- Draws a mating male gland against a metal gasket, by spanner, many times over.
- Datum: crest of our gland's sealing bead; "behind" is toward the valve.
- Our gland: tube 15.2, head 18.8, shoulder 5 behind.
- Gasket 19.8 × 0.7 lies on the datum and must be centred in the nut within 0.3.
- Mating thread 7/8-14 UNF; the nut's mouth is 14.2 ahead.
- Slid back for a gasket change, the nut's rear reaches 25.45 behind. There the corners of a larger nut overhang it, 16.6 above the line axis; below them that nut ends 26 behind.
- A mounting face lies 16.3 below the axis; the nut must turn clear of it.
- A helium probe must reach the gasket's edge.
- Gas load 570 N, plus the bite into the gasket. Air side only.
- Two per valve, 8,000 a year.

Stock 27 mm hexagon bar is 31.2 mm over its corners, so it turns 0.7 mm above the mounting face. The rear 3 mm is turned to a 26.2 mm collar, which passes 3.5 mm below the larger nut's corners.

Inside, the thread stops 1.8 mm ahead of the bead. The plain 20.4 mm core behind it centres the 19.8 mm gasket within 0.3 mm; a thread there would let it sit lower. The back wall is 3.2 mm thick with a 15.5 mm bore, which slides on the gland and catches its head.

A 1.6 mm cross hole at the bead's plane takes the helium probe. The mouth is opened to 22.8 mm for 1.2 mm to start the thread.

The nut is turned from 316. Stainless on stainless galls under repeated tightening, so bore and thread are silvered.

The model, in FreeCAD:

```python
"""Female nut. Z = 0 is its rear face, 8.2 mm behind the bead's crest; Z runs ahead, toward the mouth."""

from math import cos, radians, sin, tan

import FreeCAD as App
import Part
from FreeCAD import Vector

END_THREAD = 22.23
EDGE = 0.3
TEST_HOLE = 1.6
HEAD_L = 5
NUT_AF, NUT_L, NUT_BORE, NUT_REACH = 27, 22.4, 15.5, 14.2
NUT_COLLAR_D, NUT_COLLAR_L, NUT_EDGE, NUT_MOUTH_D, NUT_MOUTH_L = 26.2, 3, 0.6, 22.8, 1.2
NUT_CORE, NUT_THREAD_FOOT = 20.4, 10  # the thread runs out short of the bead, where the plain core centres the 19.8 gasket
NUT_BEAD = NUT_L - NUT_REACH
NUT_WALL = NUT_BEAD - HEAD_L
CROWN = 120  # the cone that breaks a hexagon's corners


def cone(large, small, angle):
    """Height of a cone between two diameters."""
    return (large - small) / 2 / tan(radians(angle / 2))


def half_section(*points):
    """The face to revolve about Z, from (diameter, height) corners."""
    corners = [Vector(d / 2, 0, z) for d, z in points]
    return Part.Face(Part.makePolygon(corners + corners[:1]))


wide, face = 1.2 * NUT_AF, NUT_AF - EDGE

corner_radius = NUT_AF / 2 / cos(radians(30))
corners = [Vector(corner_radius * cos(radians(a)), corner_radius * sin(radians(a)), 0) for a in range(0, 360, 60)]
hexagon = Part.Face(Part.makePolygon(corners + corners[:1])).extrude(Vector(0, 0, NUT_L))

# outside from the bottom up, then the mouth, thread, core and bore from the top down
turned = half_section(
    (NUT_BORE, 0),
    (NUT_COLLAR_D - 2 * NUT_EDGE, 0),
    (NUT_COLLAR_D, NUT_EDGE),
    (NUT_COLLAR_D, NUT_COLLAR_L),
    (wide, NUT_COLLAR_L + cone(wide, NUT_COLLAR_D, CROWN)),
    (wide, NUT_L - cone(wide, face, CROWN)),
    (face, NUT_L),
    (NUT_MOUTH_D, NUT_L),
    (NUT_MOUTH_D, NUT_L - NUT_MOUTH_L),
    (END_THREAD, NUT_L - NUT_MOUTH_L),
    (END_THREAD, NUT_THREAD_FOOT),
    (NUT_CORE, NUT_THREAD_FOOT),
    (NUT_CORE, NUT_WALL),
    (NUT_BORE, NUT_WALL),
).revolve(Vector(0, 0, 0), Vector(0, 0, 1), 360)

nut = hexagon.common(turned)
nut = nut.cut(Part.makeCylinder(TEST_HOLE / 2, NUT_AF, Vector(0, 0, NUT_BEAD), Vector(0, 1, 0)))

result = nut
Part.show(result)
```
